- Locks a flyer's tailplane onto the thin hinge leaf that carries it, so that the joint doesn't rely on a flat glue film alone.
- Datum: the hinge film's mid-plane, and the hinge line.
- Stack to pass through: the hinge leaf, 0.165 mm thick and centred on the datum, then the tailplane, 0.3 mm thick, on top of it.
- Slots: 1.05 mm long, centred 1.3 mm behind the hinge line; 0.2 mm wide in the leaf and 0.225 mm in the tailplane. There are two, 0.8 mm each side of the middle.
- It is fitted from below with tweezers.
- Load: the peel when someone forces the tail to a new angle, and crash shocks.
- 40 a year.

Glue between flat sheets is weakest in peel, which is what a hand on the tail produces. A key with a foot below the leaf and a stem through both layers turns that peel into a pull on the foot and shear along the stem.

It is a flat piece of 0.15 mm phenolic laminate, laser-cut, which slips into both slots with room for glue. The stem is 1.0 mm wide in slots of 1.05 mm, so it also locates the tailplane along the flyer.

The foot is 1.7 mm long, 0.35 mm beyond the stem at each end, and bears against the leaf's underside. It hangs only 0.37 mm below the leaf. The top is a half round of 0.5 mm radius. It finds the slots easily and stands about 0.5 mm above the tailplane, where it can be gripped, pulled tight and glued.

CAD program (CadQuery, mm):

```python
"""Tail key."""

import cadquery as cq

SHEET = 0.15  # the laminate that the key is cut from
SKIN = 0.07  # each face of a flexure laminate, with its sheet adhesive
HINGE_FILM = 0.025
HINGE_LAMINATE = 2 * SKIN + HINGE_FILM
KEY_AFT = 1.3
KEY_WIDTH = 1

result = (
    cq.Workplane("XY")
    .moveTo(KEY_AFT - 0.85, -0.45)
    .lineTo(KEY_AFT + 0.85, -0.45)
    .lineTo(KEY_AFT + 0.85, -HINGE_LAMINATE / 2)
    .lineTo(KEY_AFT + KEY_WIDTH / 2, -HINGE_LAMINATE / 2)
    .lineTo(KEY_AFT + KEY_WIDTH / 2, 0.4)
    .threePointArc((KEY_AFT, 0.4 + KEY_WIDTH / 2), (KEY_AFT - KEY_WIDTH / 2, 0.4))
    .lineTo(KEY_AFT - KEY_WIDTH / 2, -HINGE_LAMINATE / 2)
    .lineTo(KEY_AFT - 0.85, -HINGE_LAMINATE / 2)
    .close()
    .extrude(SHEET / 2, both=True)
)
```
